Bricks plug onto this part, the top face of a ball-shaped motor hub, at 8 mm pitch; they are pressed on with 50 N and pulled off with 30 N. Measured upward from the ball's centre, it sits in a round window of 16.05 mm radius between z = 17.1 and 18.55, which opens to a seat of 16.45 mm radius at 18.55 and 17.0 mm at 19.2, and above that the ball's surface has a 16 mm radius at z = 20. Two shells form the window and close on the part along x, each with a 2 mm wide rib behind the window's edge, at y = −5 on the +x side and y = 5 on the −x side; 20,000 a year are made for indoor play.

Since the shells close round the part, it can be trapped instead of clipped or glued. A neck of 15.95 mm radius fills the window. Two tongues, 24 mm wide, reach 0.85 mm past its edge from behind and take the pull, and notches in them fit the ribs. The lip bears on the flat step at z = 18.55 and takes the push.

It is injection moulded in ABS. The groove between lip and tongues lies across the draw, so the mould has two slides.

The 16 mm radius face has room for twelve studs: a 4 × 4 field without its corners, which reaches 15.1 mm. They are moulded 4.88 mm across so that bricks grip, and cored from behind, 2.4 mm across, against sink marks.

The face is 1.6 mm thick, and a grid of 1.2 mm wide ribs behind it stiffens it against the push.

The model, in FreeCAD:

```python
"""Top plate."""

import math

import FreeCAD as App
import Part
from FreeCAD import Vector

PITCH = 8
STUD_D, STUD_H, STUD_EDGE = 4.88, 1.7, 0.2  # the 4.8 stud, with 0.04 a side for a brick to clutch
STUDS = [(x * PITCH / 2, y * PITCH / 2) for x in (-3, -1, 1, 3) for y in (-3, -1, 1, 3) if abs(x * y) < 9]
WALL = 1.6
ROOT_FILLET = 0.5
FIT = 0.1
STUD_CORE_D = 2.4  # cored from behind against sink marks
FACE = 20
SEAT = 19.2
WINDOW_R, LEDGE = 16.05, 17.1  # opening for each plate and the ledge behind it
STEP, STEP_R = 18.55, 16.35  # step in the window that the plate's lip bears on
KEY_AT, KEY_W = 5, 2  # rib that clocks each plate
PLATE_R, PLATE_FACE_R, PLATE_EDGE = 16.9, 16, 0.4
NECK_R, NECK_BORE_R = WINDOW_R - FIT, 14.9
TONGUE_TOP, TONGUE_END, TONGUE_W, TONGUE_LEAD = LEDGE - FIT, 16, 24, 0.2
GRID_RIB = 1.2


def block(x, y, z, length, width, height):
    """A box centred on x, y that stands on height z."""
    return Part.makeBox(length, width, height, Vector(x - length / 2, y - width / 2, z))


def arc(center, radius, start, middle, end):
    """An arc in the XZ plane, through three angles in radians from +x towards +z."""
    points = [center + Vector(radius * math.cos(a), 0, radius * math.sin(a)) for a in (start, middle, end)]
    return Part.Arc(*points).toShape()


def flat_plate():
    """A disc whose neck fits a window, with two notched tongues that reach behind the ledge."""
    slope = math.atan2(FACE - SEAT, PLATE_R - PLATE_FACE_R)
    trim = PLATE_EDGE * math.tan(slope / 2)
    under = FACE - WALL

    outside = Part.makePolygon([Vector(x, 0, z) for x, z in (
        (NECK_BORE_R, under - ROOT_FILLET),
        (NECK_BORE_R, TONGUE_END),
        (PLATE_R, TONGUE_END),
        (PLATE_R, TONGUE_TOP - TONGUE_LEAD),
        (PLATE_R - TONGUE_LEAD, TONGUE_TOP),
        (NECK_R, TONGUE_TOP),
        (NECK_R, STEP),
        (STEP_R, STEP),
        (PLATE_R, SEAT),
        (PLATE_FACE_R + trim * math.cos(slope), FACE - trim * math.sin(slope)),
    )])
    edge = arc(Vector(PLATE_FACE_R - trim, 0, FACE - PLATE_EDGE), PLATE_EDGE,
               math.pi / 2 - slope, math.pi / 2 - slope / 2, math.pi / 2)
    inside = Part.makePolygon([Vector(x, 0, z) for x, z in (
        (PLATE_FACE_R - trim, FACE),
        (0, FACE),
        (0, under),
        (NECK_BORE_R - ROOT_FILLET, under),
    )])
    root = arc(Vector(NECK_BORE_R - ROOT_FILLET, 0, under - ROOT_FILLET), ROOT_FILLET,
               math.pi / 2, math.pi / 4, 0)
    section = Part.Face(Part.Wire(outside.Edges + [edge] + inside.Edges + [root]))
    disc = section.revolve(Vector(0, 0, 0), Vector(0, 0, 1), 360)

    # Tongues and key notches
    height = TONGUE_TOP - TONGUE_END
    neck = Part.makeCylinder(NECK_R, height, Vector(0, 0, TONGUE_END))
    cutters = [block(side * PLATE_R, -side * KEY_AT, TONGUE_END, PLATE_R, KEY_W + 2 * FIT, height).cut(neck)
               for side in (-1, 1)]
    cutters += [block(0, side * (TONGUE_W + PLATE_R) / 2, TONGUE_END, 2 * PLATE_R, PLATE_R, height)
                for side in (-1, 1)]
    for cutter in cutters:
        disc = disc.cut(cutter)
    return disc.removeSplitter()


stud = Part.makeCylinder(STUD_D / 2, STUD_H, Vector(0, 0, FACE))
stud = stud.makeFillet(STUD_EDGE, [e for e in stud.Edges if abs(e.CenterOfMass.z - FACE - STUD_H) < 1e-3])
plate = flat_plate().multiFuse([stud.translated(Vector(x, y, 0)) for x, y in STUDS]).removeSplitter()

# Stud cores and a grid of ribs
for x, y in STUDS:
    plate = plate.cut(Part.makeCylinder(STUD_CORE_D / 2, STUD_H, Vector(x, y, FACE - WALL)))

rib_h = FACE - WALL - TONGUE_TOP
ribs = [block(i * PITCH, 0, TONGUE_TOP, GRID_RIB, 2 * NECK_R, rib_h) for i in (-1, 0, 1)]
ribs += [block(0, i * PITCH, TONGUE_TOP, 2 * NECK_R, GRID_RIB, rib_h) for i in (-1, 0, 1)]
grid = ribs[0].multiFuse(ribs[1:]).removeSplitter()
grid = grid.common(Part.makeCylinder((NECK_R + NECK_BORE_R) / 2, rib_h, Vector(0, 0, TONGUE_TOP)))

result = plate.fuse(grid).removeSplitter()
Part.show(result)
```
